This beam ties together the rear of a glass table's chassis, carries the deck's rear posts, and distributes air to the deck.

Positions are from the table's centre line:
- It lies across three beams, each 80 mm wide, at 0 and ±730 mm.
- Eight posts, 60 mm square, stand on it at ±250, ±770, ±1290 and ±1690.
- Castors at ±960 push up with about 3.5 kN each. Their wheels trail 55 mm from the swivel axis, to any side.
- A blower feeds it from the front at +458, on an axis 30 mm above the supporting beams. The pipe stub has a 36 mm bore and is 40 mm outside.
- Four such stubs leave upward at ±515 and ±1480.
- It must end within ±1800 mm and hold air at 4 kPa.

Need: 120 a year.

A closed section can be both beam and air main, which saves a separate duct of 3 m. I use S235 box section, 80 wide, 60 high and 4 thick, laid flat: its axis then falls at the blower's 30 mm, and the 60 mm posts stand on it with 10 mm to spare on each side. Its inside is 72 x 52 mm, over three times the area of a 36 mm bore.

The castors stand 190 mm outside the side beams' outer faces, and a wheel that trails outward adds 55 mm, so each bends it with up to 3.5 kN x 0.245 m = 0.86 kN m. On a section modulus of about 19 cm3 that is 45 MPa.

It is sawn to 3460 mm, 10 mm past the outer posts. Five 36 mm holes, drilled in a jig, go through one wall only: four in the top and one in the front. The stubs are welded over them, and the open ends are capped.

The part in build123d (millimetres):

```python
"""Rear cross beam: x along it from the table's centre line, y toward the front, z up from its own axis, 30 above the supporting beams."""

from build123d import *

LENGTH = 3600
CROSS = (80, 60, 4)
CORNER = 1.5  # outer corner radius of a tube, in walls
CROSS_LENGTH = 3460
AIR_WAY = 36
BLOWER_AT = (1440, 400)
BLOWER_PORT = 58
SLOT, ARM_PITCH = 260, 1030
INNER, OUTER = ARM_PITCH - SLOT, LENGTH // 2 - ARM_PITCH - SLOT // 2
PANEL_Y = {INNER: ARM_PITCH / 2, OUTER: (LENGTH - OUTER) / 2}
Y = Vector(0, 1, 0)
Z = Vector(0, 0, 1)
CUT = Mode.SUBTRACT


def tube(size, start, end):
    """A length of box section along x."""
    w, h, wall = size
    with BuildSketch(Plane.YZ.offset(start)) as section:
        RectangleRounded(w, h, CORNER * wall)
        RectangleRounded(w - 2 * wall, h - 2 * wall, (CORNER - 1) * wall, mode=CUT)
    extrude(section.sketch, amount=end - start)


def holes(d, points, along=Z, depth=None):
    """Holes right through, or to a depth from the face that their points lie on."""
    with Locations(*[Plane(Vector(*p), z_dir=along) for p in points]):
        Hole(d / 2, depth)


with BuildPart() as p:
    tube(CROSS, -CROSS_LENGTH / 2, CROSS_LENGTH / 2)
    holes(AIR_WAY, [(k * y, 0, CROSS[1] / 2) for y in PANEL_Y.values() for k in (-1, 1)], Z, 2 * CROSS[2])
    holes(AIR_WAY, [(BLOWER_AT[1] + BLOWER_PORT, CROSS[0] / 2, 0)], Y, 2 * CROSS[2])

result = p.part
```
